An operator lifts a hand-held control pendant out of its cradle many times a day, and it knocks and scrapes along an aluminium profile just above. Protect the profile there.

The profile runs level and is 40 mm high. Its outer face is flat for 34 mm between rounded edges, and an 8.2 mm slot runs along the middle. Nuts with M5 threads can be set anywhere in that slot. The pendant is 72 mm wide and has a plastic case, which your part must not scratch. Whatever you add should stand out as little as possible, because hands pass here. No other load. Workshop air, fingerprints and dry chips; ten a year.

Any coat would wear through at the very spot that needs it, so I choose bare stainless 304. One millimetre is enough, since the profile backs it on both sides of the slot.

The plate is 120 mm long, so that its screws lie beyond the pendant on both sides. It is 24 mm high, which bridges the slot with about 8 mm of bearing above and below and stays on the flat of the face. Two 5.5 mm holes on the centre line, 96 mm apart, meet nuts in the slot and keep it from turning. An M5 button head is 9.5 mm across and stands 2.75 mm off the plate. On an 84 mm plate with holes 60 mm apart, both heads would lie within the pendant's 72 mm, and its case would strike them and not the plate. At 96 mm there is about 7 mm between the case and each head, provided that the nuts are set so that the plate is centred over the pendant.

Corners have a 3 mm radius. After laser cutting the piece is tumbled, so that its edges scratch neither the plastic case nor a hand.

The part in CadQuery (millimetres):

```python
"""Rub plate."""

import cadquery as cq

CLEAR = {3: 3.4, 4: 4.5, 5: 5.5, 6: 6.6, 8: 9}

SKIN = 1  # thickness of the plate
BAR_R = 3
RUB_PLATE = (120, 24)
RUB_PITCH = 96  # the screw heads lie on either side of the pendant, which is 72 wide


def make_rub_plate():
    return (
        cq.Workplane("XY")
        .box(*RUB_PLATE, SKIN, centered=(True, True, False))
        .edges("|Z")
        .fillet(BAR_R)
        .faces(">Z")
        .workplane(origin=(0, 0, SKIN))
        .pushPoints([(-RUB_PITCH / 2, 0), (RUB_PITCH / 2, 0)])
        .hole(CLEAR[5])
    )


result = make_rub_plate()
```
